The outboard half of a drone arm's folding joint carries the rotor's tube and a thumb latch. Take the joint face and the tube's axis as datum: the 40 mm carbon tube starts 6 mm outboard, the 8 mm fold pin lies 3 mm inboard and 32 mm below, and a latch 9.6 mm wide turns on a 5 mm pin 10 mm outboard and 29 mm above, over a 6 mm coil spring standing 21 mm outboard. A 3.2 mm countersunk rivet, 37 mm outboard on the underside, keeps the tube in, and the motor's leads pass through the joint in a 10 mm braid. The fork's gap is 18 mm; a 1.5 mm washer goes on each side of this half's tongue, and a 2 mm bush flange with 0.5 mm of play on one side. The fork's floor, 9 mm above the pin and tilted 25° inboard, must stop the arm when it hangs at 90°, against 150 N at the rotor 475 mm from the pin. Thrust shuts the joint with 71 N m, through faces that should meet only more than 20 mm above the axis. Six per aircraft make 1,200 a year.

The fork's gap sets the tongue: 18 - 2 × 1.5 - 2 - 0.5 = 12.5 mm. It sits 1.25 mm off centre, because the bush flange takes room on one side only. The knuckle has a radius of 8.5 mm, which leaves 4.5 mm of metal round the pin, and 4 mm above it, where the knuckle is cut flat.

A heel grows from under the knuckle, with a flat 9 mm from the pin that lies on the fork's floor at exactly 90°. The flat runs from 5.5 to 10 mm beside the pin, so 150 N at the rotor gives 150 × 475 / 7.75 = 9.2 kN. On 4.5 × 12.5 mm that is 164 MPa, which 6061-T6 bears. I mill the part from that alloy, ream its holes and anodise it.

The latch sits in a 10 mm slot between 5 mm cheeks, and a shallow 7 mm seat keeps its spring in place. The tube goes 47 mm deep into a slit sleeve with an M4 pinch screw on each side. Below z = 20 mm the face is cut back 0.25 mm, so thrust lands high above the pin.

The part in FreeCAD (millimetres):

```python
"""Outer hinge."""

import FreeCAD as App
import Part
from FreeCAD import Vector
from math import cos, radians, sin, sqrt

FOLD_ANGLE = 90
CLEAR = {3: 3.4, 4: 4.5, 5: 5.5}  # clearance holes for M3 to M5
LEAD_IN = 0.5
SOCKET_D = 40.1  # seat for 40 mm carbon tube
SLEEVE_R = 22.5
RIVET_HOLE_D = 3.3
RIVET_HEAD_D = 5.8
OUTER_LENGTH = 53
SHOULDER, SHOULDER_D, LIP_R = 6, 35, 2  # the tubes butt on a shoulder that covers their cut edge and is rounded for the leads
LAND_Z, FACE_RELIEF = 20, 0.25  # the halves meet only above this height, level with the latch and 52 to 66 from the fold pin
OUTER_RIVET_X = 37
RIB_Y, RIB_TOP, RIB_BOTTOM, RIB_EDGE, RIB_SETBACK = 30, 6, -6, 1.5, 4
PINCH_Y = 26
OUTER_PINCH_X = 45
HINGE_SLIT, HINGE_SLIT_DEPTH = 1.2, 36
PAD_Z = 23  # the lugs stand on flats this far from the tube's axis
FOLD_PIN = (-3, -32)
FOLD_PIN_D, KNUCKLE_R = 8, 8.5  # the pin carries 1.3 kN at full thrust and 9 kN against the heel
FORK_W = 34
FORK_GAP = 18
WASHER_T = 1.5
BUSH_FLANGE_T = 2
BUSH_PLAY = 0.5
TONGUE_Y = (WASHER_T - FORK_GAP / 2, FORK_GAP / 2 - BUSH_PLAY - BUSH_FLANGE_T - WASHER_T)
TONGUE_X = 16
KNUCKLE_TOP = -24
LUG_ROOT_Z = -24.5
STOP_R, STOP_SLOPE = -FOLD_PIN[1] - PAD_Z, 25  # the fork's floor: distance from the pin and slope
HEEL_LAND = (5.5, 10)  # where the heel bears on that floor; takes a push of 150 N at the folded arm's rotor
CHEEK_W, CHEEK_GAP, CHEEK_Z, CHEEK_X, CHEEK_R = 20, 10, 36, 28, 2
LOCK_Z, LOCK_PIN_D = 29, 5
LATCH_PIN_X = 10
SPRING_X = 21
SPRING_SEAT_D = 7
SPRING_FLOOR = 22


def spin(x, y, angle):
    a = radians(angle)
    return x * cos(a) - y * sin(a), x * sin(a) + y * cos(a)


def tangent_point(centre, r, point, side):
    """Where a line from a point touches a circle; side 1 lies anticlockwise from the point."""
    dx, dy = point[0] - centre[0], point[1] - centre[1]
    along, across = r**2 / (dx**2 + dy**2), side * r * sqrt(dx**2 + dy**2 - r**2) / (dx**2 + dy**2)
    return centre[0] + along * dx - across * dy, centre[1] + along * dy + across * dx


def bore(d, start, way, length):
    return Part.makeCylinder(d / 2, length, Vector(*start), Vector(*way))


def seat(d, start, way, length):
    """A bore with a lead-in chamfer at its mouth."""
    lead_in = Part.makeCone(d / 2 + LEAD_IN, d / 2, LEAD_IN, Vector(*start), Vector(*way))
    return bore(d, start, way, length).fuse(lead_in)


def rivet_hole(start, way, length):
    """Countersunk in a sleeve's outside."""
    over = 1  # the tools start this far outside the sleeve
    outside = Vector(*start) - Vector(*way) * over
    sink = (RIVET_HEAD_D - RIVET_HOLE_D) / 2
    head = Part.makeCone(RIVET_HEAD_D / 2 + over, RIVET_HOLE_D / 2, sink + over, outside, Vector(*way))
    return bore(RIVET_HOLE_D, outside, way, length + over).fuse(head)


def slab(xs, ys, zs):
    return Part.makeBox(abs(xs[1] - xs[0]), abs(ys[1] - ys[0]), abs(zs[1] - zs[0]), Vector(min(xs), min(ys), min(zs)))


def both(size):
    return -size / 2, size / 2


def rib():
    block = slab((RIB_SETBACK, OUTER_LENGTH), both(2 * RIB_Y), (RIB_BOTTOM, RIB_TOP))
    return block.makeFillet(RIB_EDGE, [e for e in block.Edges if e.BoundBox.XLength > 1])


def from_pin(angle, out, along):
    """A point that lies out from the fold pin in one direction, and along a face square to it."""
    x, z = spin(out, along, angle)
    return FOLD_PIN[0] + x, FOLD_PIN[1] + z


def touch_point(point, side):
    """Where a line from a point touches the knuckle's circle."""
    return tangent_point(FOLD_PIN, KNUCKLE_R, point, side)


def tongue():
    """The heel under the knuckle lands on the fork's floor when the arm hangs straight down."""
    def at(point):
        return Vector(point[0], -FORK_W / 2, point[1])

    root = (TONGUE_X, LUG_ROOT_Z)
    heel = [from_pin(90 + STOP_SLOPE + FOLD_ANGLE, STOP_R, along) for along in HEEL_LAND]
    top = (FOLD_PIN[0] - sqrt(KNUCKLE_R**2 - (KNUCKLE_TOP - FOLD_PIN[1])**2), KNUCKLE_TOP)
    back, front, under = touch_point(heel[0], -1), touch_point(heel[1], 1), touch_point(root, -1)
    edges = [
        Part.Arc(at(top), at(from_pin(180, KNUCKLE_R, 0)), at(back)).toShape(),
        *Part.makePolygon([at(p) for p in (back, *heel, front)]).Edges,
        Part.Arc(at(front), at(from_pin(310, KNUCKLE_R, 0)), at(under)).toShape(),
        *Part.makePolygon([at(p) for p in (under, root, (TONGUE_X, -10), (0, -10), (0, KNUCKLE_TOP), top)]).Edges,
    ]
    return Part.Face(Part.Wire(edges)).extrude(Vector(0, FORK_W, 0))


def cheek():
    block = slab((0, CHEEK_X), both(CHEEK_W), (10, CHEEK_Z))
    corners = [e for e in block.Edges if e.BoundBox.YLength > 1 and abs(e.CenterOfMass.z - CHEEK_Z) < 0.01 and e.BoundBox.XLength < 1]
    return block.makeFillet(CHEEK_R, corners)


def lead_way():
    """The bore through a half's shoulder, with its rounded lip; x from the relieved face."""
    r = SHOULDER_D / 2
    lip = Part.Arc(
        Vector(0, r + LIP_R, 0),
        Vector(LIP_R - LIP_R * cos(radians(45)), r + LIP_R - LIP_R * sin(radians(45)), 0),
        Vector(LIP_R, r, 0),
    ).toShape()
    rest = Part.makePolygon([
        Vector(LIP_R, r, 0),
        Vector(SHOULDER, r, 0),
        Vector(SHOULDER, 0, 0),
        Vector(0, 0, 0),
        Vector(0, r + LIP_R, 0),
    ])
    return Part.Face(Part.Wire([lip, *rest.Edges])).revolve(Vector(0, 0, 0), Vector(1, 0, 0), 360)


sleeve = Part.makeCylinder(SLEEVE_R, OUTER_LENGTH, Vector(0, 0, 0), Vector(1, 0, 0))
hinge = sleeve.multiFuse([rib(), cheek(), tongue()]).removeSplitter()

cuts = [
    slab((0, CHEEK_X), both(CHEEK_GAP), (PAD_Z, CHEEK_Z)),
    slab((0, FACE_RELIEF), both(2 * RIB_Y), (KNUCKLE_TOP, LAND_Z)),
    seat(SOCKET_D, (OUTER_LENGTH, 0, 0), (-1, 0, 0), OUTER_LENGTH - SHOULDER),
    lead_way().translated(Vector(FACE_RELIEF, 0, 0)),
    slab((OUTER_LENGTH, OUTER_LENGTH - HINGE_SLIT_DEPTH), both(2 * RIB_Y), both(HINGE_SLIT)),
]
for y in both(2 * PINCH_Y):
    cuts.append(bore(CLEAR[4], (OUTER_PINCH_X, y, 0), (0, 0, 1), RIB_TOP))
    cuts.append(bore(4, (OUTER_PINCH_X, y, 0), (0, 0, -1), -RIB_BOTTOM))
cuts.append(rivet_hole((OUTER_RIVET_X, 0, -SLEEVE_R), (0, 0, 1), SLEEVE_R))
cuts.append(seat(LOCK_PIN_D, (LATCH_PIN_X, CHEEK_W / 2, LOCK_Z), (0, -1, 0), CHEEK_W))
for flank in zip(TONGUE_Y, both(2 * FORK_W)):
    cuts.append(slab(both(2 * TONGUE_X), flank, (-PAD_Z, -2 * PAD_Z)))
cuts.append(seat(FOLD_PIN_D, (FOLD_PIN[0], TONGUE_Y[1], FOLD_PIN[1]), (0, -1, 0), FORK_W))
cuts.append(bore(SPRING_SEAT_D, (SPRING_X, 0, SPRING_FLOOR), (0, 0, 1), PAD_Z - SPRING_FLOOR))

for tool in cuts:
    hinge = hinge.cut(tool)

result = hinge.removeSplitter()
Part.show(result)
```
